One steel cable closes a prosthetic hand, and inside the palm its pull of up to 120 N must pass to five 1 mm cords. The cable ends in a 4 mm ball, the datum, and leaves it rearward; two finger cords arrive from the front on each side, each to be set for length and renewed separately, and the outer finger must be able to lead while the part tilts. The thumb's cord comes down the middle, 1.8 mm below the cable's line and parallel to it in side view, and its 3.4 mm knot is to be picked up only after 21 mm of travel. The palm leaves 5 mm above the cable's line and 12 mm to each side, but only 5 mm to each side at the rear end, which may reach 3.6 mm behind the ball; 30 are made a year.

The part is a small balance bar, milled from aluminium 6061-T6 and tumbled so that no edge cuts a cord.

The cable is threaded through from above, and its ball seats in a 4.2 mm pocket. Behind it a flat slot, 2.2 mm high, lets the cable swing sideways, so the bar can tilt. The ball's upper half pulls on two walls of 1.8 × 2.1 mm: 60 N / 7.6 mm² = 8 MPa. It bears on the lower edge of the bridge between them, 1.05 mm below the walls' mid-height, and wedges it upward with 40 N, 1.3 mm behind their root. That bends them: (63 + 52) N·mm / 2.65 mm³ = 43 MPa more. The sum, 51 MPa, is about a fifth of the 240 MPa at which the alloy yields.

Four M2.5 screws clamp the finger cords on a shelf, at 6.9 and 2.9 mm to each side. The shelf is set so that the cords lie level with the ball, and the fingers' pull does not tip the bar up or down. Each cord is set and renewed at its own screw.

The thumb's cord slides through a 1.5 mm eye drilled at 17°, down toward the rear, which takes it under the ball's pocket. Its pull comes in 1.8 mm below the ball, and tips the bar slightly. A step under the ball's block meets its knot after the free travel. The bar is 19 mm wide and 13 mm long.

The model, in build123d:

```python
"""Tendon joiner. A shelf for the four clamp screws, level with the ball, so that the fingers' pull does not bend the cable.

The origin is the pocket's centre, 0.4 mm ahead of the seated ball; X points forward, Z up.
"""

from build123d import *

BIG = 100  # a cutter that runs right through
JOINER_PLAN = [(-4, 3.9), (0.5, 9.5), (4.5, 9.5), (9, 5)]  # half of it
JOINER_TOP, JOINER_STEP, JOINER_FOOT, JOINER_BLOCK = 3.2, -3.1, -6.2, 2.9  # heights; the ball's block ends so far ahead
BALL_POCKET = 4.2
SWIVEL_W = 2.2
SWIVEL_TO = -0.8
CLAMPS = {"Index": (2.5, 6.9), "Middle": (6, 2.9), "Ring": (6, -2.9), "Little": (2.5, -6.9)}
CLAMP_D = 2.5
TURN_T = 0.7
EYE_D, EYE_Z, EYE_SLOPE = 1.5, -1.8, 17  # the thumb's tendon runs through it to a knot
UP = (Align.CENTER, Align.CENTER, Align.MIN)


def spot(place, *xyz):
    return (place * Pos(*xyz)).position


def duct(a, b, d):
    """A round passage from a to b."""
    a, b = Vector(a), Vector(b)
    return Solid.make_cylinder(d / 2, (b - a).length, Plane(a, z_dir=b - a))


def joiner_outline():
    """Clockwise from its rear corner."""
    return JOINER_PLAN + [(x, -y) for x, y in JOINER_PLAN[::-1]]


EYE = Pos(JOINER_PLAN[-1][0], 0, EYE_Z) * Rot(0, -90 - EYE_SLOPE, 0)  # Z into the thumb's eye

(rear, half), shelf = JOINER_PLAN[0], -TURN_T / 2
with BuildPart() as joiner:
    with BuildSketch(Plane.XY.offset(JOINER_FOOT)):
        Polygon(*joiner_outline()[::-1], align=None)
    extrude(amount=shelf - JOINER_FOOT)
    with Locations((rear, 0, shelf)):  # the ball's block
        Box(JOINER_BLOCK - rear, 2 * half, JOINER_TOP - shelf, align=(Align.MIN, Align.CENTER, Align.MIN))
    with Locations((0, 0, -BALL_POCKET / 2)):
        Cylinder(BALL_POCKET / 2, BIG, align=UP, mode=Mode.SUBTRACT)
    with Locations((SWIVEL_TO, 0, 0)):
        Box(BIG, BIG, SWIVEL_W, align=(Align.MAX, Align.CENTER, Align.CENTER), mode=Mode.SUBTRACT)
    with Locations((0, 0, JOINER_STEP)):  # the step that meets the thumb's knot
        Box(BIG, BIG, BIG, align=(Align.MAX, Align.CENTER, Align.MAX), mode=Mode.SUBTRACT)
    with Locations(*CLAMPS.values()):
        Hole(CLAMP_D / 2)
    add(duct(spot(EYE, 0, 0, -1), spot(EYE, 0, 0, JOINER_PLAN[-1][0] + 1), EYE_D), mode=Mode.SUBTRACT)

result = joiner.part
```
